Please design the contact that takes current from the left gold rail of a 4 µm solar film on an insect's abdomen up to a 0.1 mm silver lead. It carries 23 mA at most.

Take the datum on the rail's centre line, with y forward along the body. The gold faces up, is 2.4 mm wide on the abdomen's first plate, and runs from y = 3.3 back to the tail. It leaves that plate at y = −0.2, and folds behind that as the abdomen bends. A hold-down tape covers everything ahead of y = 1.9. The surface there rises inward at about 47°.

A circuit board's edge lies 2.4 mm inboard of the rail and 10 mm above it. The abdomen swings 12° up, so the contact must pass outside that edge. The lead is fixed with a patch of conductive tape, 8 × 4 mm, somewhere above the rail. The film can't bear any stiff or heavy part. Twenty a year.

A metal strip would be stiff against a 4 µm film, so I use PET foil, 0.05 mm thick and gilded on one face. The foot lies gold side down on the rail. The foil then curves up and outward, which leaves the same gold face open for the lead. One gilded side is enough.

- **Foot:** 1.8 × 3.3 mm, inside the rail's width and nearly as long as the rail's stretch on the first plate.
- **Neck:** 1.5 mm wide at the foot's rear end, so it rises 0.4 mm clear of the hold-down tape.
- **Bend:** 4 mm inside radius. The gold stretches by 0.025 / 4.025 = 0.6%; at a 0.5 mm radius it would be nearly 5%.
- **Angle:** 74°. On the sloping flank this leans the foil about 30° outward, past the board's edge.
- **Flag:** 9 × 4.2 mm, just larger than the tape patch, with 0.5 mm corners.

The outline is laser-cut and the bend is set hot over a form, so it keeps its shape unloaded.

The part in CadQuery (millimetres):

```python
"""Anode tab.

x points inward up the slope, y forward and z out of the rail.
The origin is the foot's rear inner corner, 0.9 mm up the slope from the datum on the rail.
"""

import cadquery as cq

RIGHT, LEFT = -1, 1
TAB_T, TAB_BEND_R, TAB_R = 0.05, 4, 0.5
TAB_FOOT, TAB_NECK, TAB_FLAG = (1.8, 3.3), (1.5, 2), (9, 4.2)  # foot and flag: length and width; neck: width, and length past the bend
TAB_BEND = {LEFT: 74, RIGHT: 60}


def on_flag(side):
    """The gilded face of a tab at the end of its bend."""
    return (
        cq.Location((0, 0, TAB_BEND_R + TAB_T))
        * cq.Location((0, 0, 0), (0, 1, 0), -TAB_BEND[side])
        * cq.Location((0, 0, -TAB_BEND_R - TAB_T))
    )


side = LEFT

neck_w, neck_l = TAB_NECK
foot_l, foot_w = TAB_FOOT
flag_l, flag_w = TAB_FLAG

foot = (
    cq.Workplane("XY")
    .moveTo(-foot_l / 2, side * foot_w / 2)
    .rect(foot_l, foot_w)
    .extrude(TAB_T)
)
bend = (
    cq.Workplane("YZ")
    .moveTo(side * neck_w / 2, TAB_T / 2)
    .rect(neck_w, TAB_T)
    .revolve(TAB_BEND[side], (0, TAB_BEND_R + TAB_T), (-1, TAB_BEND_R + TAB_T))
)
outline = (
    cq.Sketch()
    .push([(neck_l + flag_l / 2, side * flag_w / 2)])
    .rect(flag_l, flag_w)
    .reset()
    .vertices()
    .fillet(TAB_R)
    .reset()
    .push([((neck_l + TAB_R) / 2, side * neck_w / 2)])
    .rect(neck_l + TAB_R, neck_w)
    .reset()
    .clean()
)
flag = cq.Workplane(cq.Plane(on_flag(side))).placeSketch(outline).extrude(TAB_T)

result = foot.union(bend).union(flag)
```
